A scraper blade of 2 mm steel hangs between two round 25 mm frame tubes, and one of these at each end connects it to the tube. Measured from the tube's surface along the fixing axis, the blade's corner notch, 11 to 13 mm deep, runs from 13 to 45 mm, and an M6 screw that comes through the tube projects 12.7 mm, tightened to 5 N·m. Earth puts 75 N on each end at 30 mm from the axis, which must not turn the blade; the user unscrews it to move the blade to another place, and 20,000 are needed a year for outdoor use. In that other place a 5.7 mm spacer, hollowed to fit the tube and crowned to the tube's radius on its other face, stands between tube and stud, and the screw projects 12.7 mm from its crown.

A single screw would let the blade turn, so the end against the tube is coped to a saddle of 12.5 mm radius. Tightening the screw seats it on the tube, or on the spacer's crown, and keys it; it has to resist 75 N × 30 mm = 2.3 N·m.

I use 12 mm S235 bar. It fills the notch, welds readily to the blade and leaves 3 mm of wall round an M6 thread. The thread is in the stud itself, so the user has no nut to hold between blade and tube. It is tapped 15 mm deep and drilled to 19 mm, more than the screw's 12.7 mm.

The length is 44 mm from the saddle's root, which ends 1 mm short of the notch's end and gives 31 mm of weld along the blade. Drilling, tapping and coping in one jig keeps the saddle square to the thread.

CAD program (CadQuery, mm):

```python
"""Scraper stud. The screw draws its saddle onto the frame tube (arm), which keys the blade against turning.

Z = 0 is the tube's axis; the tube's surface is at Z = -12.5, and the stud runs down from it.
"""

import cadquery as cq

TUBE_D = 25
STUD_D, STUD_L = 12, 44  # thick enough to be tapped
M6 = 6
M6_CORE = 5
STUD_TAP = 15
STUD_DRILL = 19

arm = cq.Workplane("XZ").circle(TUBE_D / 2).extrude(TUBE_D / 2, both=True)

stud = (
    cq.Workplane("XY", origin=(0, 0, -(TUBE_D / 2 + STUD_L)))
    .circle(STUD_D / 2)
    .extrude(TUBE_D / 2 + STUD_L)
    .faces(">Z")
    .workplane()
    .cboreHole(M6_CORE, M6, TUBE_D / 2 + STUD_TAP, TUBE_D / 2 + STUD_DRILL)
    .cut(arm)
)

result = stud
```
